A servo's housing needs a lid at its lower end, over the circuit board. It also takes the heads of the screws that clamp the whole housing. Yearly need: 50,000.

Zero is the output axis, at the joint with the metal case above.

- Case: 40.3 x 20.2 mm outside, corners 1 mm, walls 1.2 mm, from x -10 to 30.3.
- Board: 35 x 15.5 x 1 mm, centred on x 10.15, upper face at the joint. Its corners are cut back 2.7 x 3.05 mm.
- A foam pad, 12 x 8 x 3 mm at x 19.3, must push the board upward when squeezed to about 2.2 mm.
- Screws: 2 mm, heads 3.2 x 1.3 mm, at x -7.6 and 27.9, y ±7.7. The heads bear 2.8 mm below the joint and may not stand out.
- A rubber grommet, 7.2 mm wide inside the wall at x -10, rests on the rim.
- At most 5 mm of depth is free below the joint.
- The mould must open in a straight line.

The foam sets the depth. With the board's underside 1 mm below the joint and 2.2 mm for the squeezed pad, the inner floor lies at 3.2 mm. A 1.2 mm floor makes the cover 4.4 mm deep. It is moulded in PA6-GF30, with 0.6 degrees of draft on the walls.

The inside measures 36.1 x 16 mm, so the board drops in with 0.25 mm at each side. Solid posts fill the corners where the board is cut back. Each has a 2.2 mm hole and a 3.4 mm counterbore, 1.6 deep, which sinks the head by 0.3 mm and leaves 2.8 mm of nylon under it.

Six lips, 1 mm high, enter the case with 0.15 mm of play and locate the cover. The two at the lead end stand 7.6 mm apart, on either side of the grommet. The rim between them is flat and closes the grommet's opening from below.

The lips are 0.7 mm thick, so they reach 2.05 mm in from the outside and stay on the rim, which is 2.1 mm wide. At 0.8 mm they would overhang the hollow by 0.05 mm and catch the mould's core as it draws out.

The part in build123d (millimetres):

```python
"""Bottom cover. Z = 0 is its underside, and the joint with the case is at Z = 4.4; X and Y start at the output axis."""

from build123d import *

LENGTH, WIDTH, CORNER = 40.3, 20.2, 1
LEAD_END = -10
FAR_END, MID = LEAD_END + LENGTH, LEAD_END + LENGTH / 2
Z_CASE = 4.4
DRAFT = 0.6
CASE_WALL = 1.2
CASE_PLAY = 0.15
RIM = 2.1
LIP = 0.7  # less than RIM - CASE_WALL - CASE_PLAY, so that the lips don't overhang the hollow
LIP_HIGH = 1
BOTTOM_FLOOR = 1.2
FLOOR_FILLET = 0.4
LEAD_IN = 0.3
SCREW_INSET = 2.4
SCREW_HEAD = (3.2, 1.3)
Z_SCREW = 1.6
SCREWS = [(x, y) for x in (LEAD_END + SCREW_INSET, FAR_END - SCREW_INSET) for y in (SCREW_INSET - WIDTH / 2, WIDTH / 2 - SCREW_INSET)]
SCREW_CLEAR = 2.3
BOTTOM_EDGE = 0.3
UP = (Align.CENTER, Align.CENTER, Align.MIN)
DOWN = (Align.CENTER, Align.CENTER, Align.MAX)


def level(z):
    return Plane.XY.offset(z)


def case_outline():
    with BuildSketch(mode=Mode.PRIVATE) as outline:
        with Locations((MID, 0)):
            RectangleRounded(LENGTH, WIDTH, CORNER)
    return outline.sketch


def room_outline(wall, post):
    """Inside of a wall, less a post round each case screw."""
    with BuildSketch(mode=Mode.PRIVATE) as room:
        with Locations((MID, 0)):
            Rectangle(LENGTH - 2 * wall, WIDTH - 2 * wall)
        with Locations((MID, 0)), GridLocations(LENGTH, WIDTH, 2, 2):
            RectangleRounded(2 * (SCREW_INSET + post), 2 * (SCREW_INSET + post), post, mode=Mode.SUBTRACT)
    return room.sketch


def lips(wall, z, way, ends, sides):
    """Lips that enter a wall, each with a lead-in. ends: (end, y, width); sides: (from x, to x), on both sides."""
    long, wide = LENGTH - 2 * wall, WIDTH - 2 * wall
    with BuildPart(mode=Mode.PRIVATE) as piece:
        with Locations((MID, 0, z)):
            Box(long, wide, LIP_HIGH, align=UP if way > 0 else DOWN)
        chamfer(piece.edges().group_by(Axis.Z)[-1 if way > 0 else 0], LEAD_IN)
        with BuildSketch(level(z)):
            for end, y, width in ends:
                with Locations((MID + end * long / 2, y)):
                    Rectangle(2 * LIP, width)
            for start, stop in sides:
                with Locations(((start + stop) / 2, 0)), GridLocations(0, wide, 1, 2):
                    Rectangle(stop - start, 2 * LIP)
        extrude(amount=way * LIP_HIGH, mode=Mode.INTERSECT)
    return piece.solids()


def case_lips(z, way):
    """The six lips by which the cover is located in the metal case."""
    return lips(CASE_WALL + CASE_PLAY, z, way, [(end, y, 1.2) for end in (-1, 1) for y in (-4.4, 4.4)], [(5, 12)])


with BuildPart() as cover:
    extrude(level(Z_CASE) * case_outline(), -Z_CASE, taper=DRAFT)
    fillet(cover.edges().group_by(Axis.Z)[0], BOTTOM_EDGE)
    extrude(level(Z_CASE) * room_outline(RIM, 2.7), BOTTOM_FLOOR - Z_CASE, taper=DRAFT, mode=Mode.SUBTRACT)
    fillet(cover.edges().filter_by_position(Axis.Z, BOTTOM_FLOOR - 0.01, BOTTOM_FLOOR + 0.01), FLOOR_FILLET)
    add(case_lips(Z_CASE, 1))
    # Counterbored screw holes
    with Locations(*SCREWS):
        Cylinder(SCREW_HEAD[0] / 2 + 0.1, Z_SCREW, align=UP, mode=Mode.SUBTRACT)
        Cylinder(SCREW_CLEAR / 2 - 0.05, Z_CASE, align=UP, mode=Mode.SUBTRACT)

result = cover.part
```
